In each pole of a 225 A breaker, one conductor joins the plug-on jaws to two flexible ropes and must also give off about 8 W at full current, to warm a bimetal strip riveted to it. Taking the case's end and its back as datums, the loose jaw fingers grip a 5 mm thick tongue whose middle lies 62 mm forward, touch it 40.5 mm in, and hang on two 3 mm rivets 12 mm apart, 26.5 mm in; the blade that they plug onto reaches 20 mm in, level with the tongue; two M4 screws come through the case's floor, 12 mm forward, at 14 and 36 mm in, and the ropes are welded 25 mm apart at 21 mm in. The bimetal's 3 mm rivets sit 32 and 39.5 mm forward, on a face 59 mm in; plugging on pushes the jaws with about 50 N, and 6,000 are needed a year.

Eight watts at 225 A means 8 / 225² = 158 micro-ohm. A copper neck of 14 x 5 mm, about 87 mm long, has only some 22. Phosphor bronze of the same size has about 150, so the conductor is its own heater and needs no separate element.

The shape is a U on its side. A tongue 25 mm wide carries the jaws, the 14 mm neck turns down past the bimetal, then runs back under the jaws to a foot. The foot is 34 mm wide, so its shoulders take both ropes. Bends have a 10 mm inside radius, twice the thickness.

The jaws' push acts 47.5 mm above the middle of the neck's return: 50 x 47.5 / (14 x 5² / 6) = 41 MPa in the neck. The second screw, at 36 mm, sits under the neck's return and holds it against that push.

The blank is stamped and folded. Its holes are narrower than the 5 mm metal, so they are drilled, and two are tapped M4. Silver plating keeps the contact faces good.

The part in CadQuery (millimetres):

```python
"""Load strap. From the jaws it turns down as the heater, then back under them to a foot, on whose shoulders the shunts are welded."""

import cadquery as cq

SMALL_RIVET_HOLE = 3.1
STRAP_W = 25
STRAP_T = 5
PARTING = 62
FLOOR = 12
JAW_END = 42
JAW_RIVET = 26.5
RIVET_PAIR = 12
JAW_HOLE = 3.3
LOAD_START, HEATER, HEATER_W, HEATER_BEND = 22, 54, 14, 2 * STRAP_T  # the load strap is bronze CuSn6: its neck has 150 micro-ohm and warms the bimetal
LOAD_FOOT_W, LOAD_FOOT_YS, LOAD_SCREW_YS = 34, (7, 21), (14, 36)  # the second screw holds the heater against the jaws' push
BIMETAL_RIVETS = (32, 39.5)


def plate(width, y0, y1, z):
    """A flat piece of the strap between its ends, with its underside at z."""
    return (
        cq.Workplane("XY", origin=(0, (y0 + y1) / 2, z))
        .rect(width, y1 - y0)
        .extrude(STRAP_T)
    )


def pair(apart, y):
    return [(-apart / 2, y), (apart / 2, y)]


jaw, (toe, shoulder) = PARTING - STRAP_T / 2, LOAD_FOOT_YS
section = [
    (JAW_END, jaw),
    (HEATER, jaw),
    (HEATER, FLOOR + STRAP_T),
    (shoulder, FLOOR + STRAP_T),
    (shoulder, FLOOR),
    (HEATER + STRAP_T, FLOOR),
    (HEATER + STRAP_T, jaw + STRAP_T),
    (JAW_END, jaw + STRAP_T),
]
heater = (
    cq.Workplane("YZ")
    .polyline(section)
    .close()
    .extrude(HEATER_W / 2, both=True)
    .edges("|X and >>Y[-2]")
    .fillet(HEATER_BEND)
    .edges("|X and >Y")
    .fillet(HEATER_BEND + STRAP_T)
)

strap = (
    heater
    .union(plate(STRAP_W, LOAD_START, JAW_END, jaw))
    .union(plate(LOAD_FOOT_W, toe, shoulder, FLOOR))
    .edges("|Z")
    .filter(lambda e: e.Center().y < (JAW_END + HEATER) / 2)
    .fillet(STRAP_T / 2 - 1)
)

jaw_holes = (
    cq.Workplane("XY", origin=(0, 0, jaw))
    .pushPoints(pair(RIVET_PAIR, JAW_RIVET))
    .circle(JAW_HOLE / 2)
    .extrude(STRAP_T)
)
screw_holes = (
    cq.Workplane("XY", origin=(0, 0, FLOOR))
    .pushPoints([(0, y) for y in LOAD_SCREW_YS])
    .circle(4 / 2)  # M4
    .extrude(STRAP_T)
)
bimetal_holes = (
    cq.Workplane("XZ", origin=(0, HEATER, 0))
    .pushPoints([(0, z) for z in BIMETAL_RIVETS])
    .circle(SMALL_RIVET_HOLE / 2)
    .extrude(-STRAP_T)
)

result = strap.cut(jaw_holes).cut(screw_holes).cut(bimetal_holes)
```
